This part of a seabed hood straddles a sloping tube of the frame below and carries the hood on it. The tube is 323.9 mm in diameter and falls outward at 14°. Stations run along the part's axis, parallel to the tube and 15 mm below it, from the point, 1,044 mm from the well axis, where it meets the hood's 55° peak wall. A liner of 207 mm outside radius sits at station 530 on three M5 screws, at the top and 60° either side. A vertical 246 mm guide post rises through at 1,829 mm from the well axis and may lie 15 mm off. Below the part lies the flat roof of the canopy that the tube belongs to: its top is 385 mm below station 0, and it ends 1,829 mm from the well axis. A 40 mm pin, whose key reaches 32 mm from its centre, crosses at station 1385, 195 mm below the axis. The load is 4.5 kN, in seawater with anodes, for 20 years. 48 are needed a year.

The liner's outside radius sets the inside of a U at 207 mm, which leaves 45 mm between each cheek and the tube. I cut it flat by laser from 5 mm S355, with its pin holes and post opening, and roll the crown. Anodes and paint make plain steel sufficient.

The post opening is 280 mm in plan: 17 mm all round at the plate's inner face. Its edge is square to the sloping plate, which takes 1.2 mm of that on the uphill side, so 0.8 mm remains there when the post lies 15 mm off. The outer end is raked at 47°. The crown stops at station 1172, past the post, while the cheeks run on to about 1602 and surround the pin.

Over the canopy's roof each cheek is cut off level, 315 mm below station 0, which clears the roof by 70 mm. Only from 2,075 mm off the well axis, 246 mm past the roof's edge, does it reach 275 mm below the part's axis, leaving 57 mm of plate under the 46 mm pin hole. A keyway 18 mm wide runs 35 mm up from the hole's centre, so the key passes only when it points up. The three M5 holes are tapped after rolling, in a jig; 5 mm of plate gives six pitches of thread.

CAD program (build123d, mm):

```python
"""Saddle."""

from math import cos, radians, sin, tan
from build123d import *

def sind(angle):
    return sin(radians(angle))


def cosd(angle):
    return cos(radians(angle))


def tand(angle):
    return tan(radians(angle))


PLATE = 5  # shell plate
GAP = 0.05  # root gap of the welds
TOP_Z = 1460
TOP_T = 12
PEAK_SLOPE, PEAK_TOP = 55, 375  # inner face of the octagonal peak, and its half width at the top
PEAK_Z = TOP_Z - TOP_T - GAP - PLATE * cosd(PEAK_SLOPE)
TUBE_SLOPE = 14  # of the saddles, and of the canopy tubes that they land on
SADDLE_R, SADDLE_Z = 212, 750  # outside radius; height of its axis over the well
SADDLE_LAP = 45  # inside the peak
SADDLE_END, SADDLE_RAKE, CHEEK_DEPTH, CHEEK_TIP_R = 1365, 47, 275, 15
CHEEK_BACK, WALL_Z = 2075, 175  # the walls are cut away to clear the canopy's roof
OVAL_D = 280  # over each guide post
PIN_HOLE, PIN_HOLE_AT = 46, (1385, -195)
POST_R = 1829  # API 17D guide post radius
LINER_AT = 530
LINER_SCREWS, LINER_THREAD = (-60, 0, 60), 5
KEYWAY = (18, 35)
PEAK_APEX = PEAK_Z + PEAK_TOP * tand(PEAK_SLOPE)  # the peak's inner faces, carried on to the axis


def meet(z1, slope1, z2, slope2):
    """(r, z) where two lines cross that fall outward from the heights z1 and z2 on the axis."""
    r = (z1 - z2) / (tand(slope1) - tand(slope2))
    return r, z1 - r * tand(slope1)


SADDLE_ROOT = meet(PEAK_APEX, PEAK_SLOPE, SADDLE_Z, TUBE_SLOPE)
SADDLE_ENTRY = PEAK_SLOPE - TUBE_SLOPE


def outline(points, plane=Plane.XY):
    with BuildSketch(plane) as sketch:
        Polygon(*points, align=None)
    return sketch.sketch


def rod(a, b, d, mode=Mode.ADD):
    """A round bar, or hole, from a to b."""
    a, b = Vector(a), Vector(b)
    with Locations(Plane(a, z_dir=b - a)):
        Cylinder(d / 2, (b - a).length, align=BASE, mode=mode)


BASE = (Align.CENTER, Align.CENTER, Align.MIN)
SADDLE_PLANE = Plane((SADDLE_ROOT[0], 0, SADDLE_ROOT[1]), x_dir=(cosd(TUBE_SLOPE), 0, -sind(TUBE_SLOPE)), z_dir=(sind(TUBE_SLOPE), 0, cosd(TUBE_SLOPE)))


def on_saddle(r, z):
    """A point of the hood's diagonal section, along the saddle's axis and above it."""
    p = SADDLE_PLANE.to_local_coords(Vector(r, 0, z))
    return p.X, p.Z


def saddle_ends(height):
    """Where the saddle begins and ends, so high above its axis."""
    return -SADDLE_LAP - height / tand(SADDLE_ENTRY), SADDLE_END - height / tand(SADDLE_RAKE)


def keyhole(d):
    """A hole for a retaining pin, with the way for its key upward."""
    with BuildSketch() as hole:
        Circle(d / 2)
        Rectangle(*KEYWAY, align=(Align.CENTER, Align.MIN))
    return hole.sketch


def cheek_sketch():
    inner = (PEAK_APEX - WALL_Z) / tand(PEAK_SLOPE) - SADDLE_LAP * sind(SADDLE_ENTRY) / sind(PEAK_SLOPE)
    back = on_saddle(CHEEK_BACK, WALL_Z)
    heel = (back[0] + (back[1] + CHEEK_DEPTH) * tand(TUBE_SLOPE), -CHEEK_DEPTH)
    with BuildSketch() as cheek:
        Polygon((-SADDLE_LAP, 0), on_saddle(inner, WALL_Z), back, heel, (saddle_ends(-CHEEK_DEPTH)[1], -CHEEK_DEPTH), (SADDLE_END, 0), align=None)
        fillet(cheek.vertices().filter_by(lambda v: v.Y < -1), CHEEK_TIP_R)
        with Locations(PIN_HOLE_AT):
            add(keyhole(PIN_HOLE), mode=Mode.SUBTRACT)
    return cheek.sketch


def liner_holes(r):
    """Each liner screw: its point r from the saddle's axis, and its way outward."""
    ways = [Vector(0, sind(angle), cosd(angle)) for angle in LINER_SCREWS]
    return [(Vector(LINER_AT, 0, 0) + way * r, way) for way in ways]


inside = SADDLE_R - PLATE
with BuildPart() as tunnel:  # the room under the crown, whose wall is the plate's inner face
    Cylinder(inside, 4 * SADDLE_END, rotation=(0, 90, 0))
    low, high = saddle_ends(0), saddle_ends(SADDLE_R)
    extrude(outline([(low[0], 0), (low[1], 0), (high[1], SADDLE_R), (high[0], SADDLE_R)], Plane.XZ), SADDLE_R, both=True, mode=Mode.INTERSECT)
post = Solid.make_cylinder(OVAL_D / 2, TOP_Z, Plane((POST_R, 0, 0)))
crown = tunnel.faces().filter_by(GeomType.CYLINDER)[0] - SADDLE_PLANE.location.inverse() * post
with BuildPart() as saddle:
    thicken(crown, PLATE)
    for side in (-1, 1):
        extrude(Plane.XZ.offset(-side * inside) * cheek_sketch(), PLATE, dir=(0, side, 0))
    for at, way in liner_holes(SADDLE_R + 1):  # tapped
        rod(at, at - way * 2 * PLATE, LINER_THREAD, Mode.SUBTRACT)

result = saddle.part
```
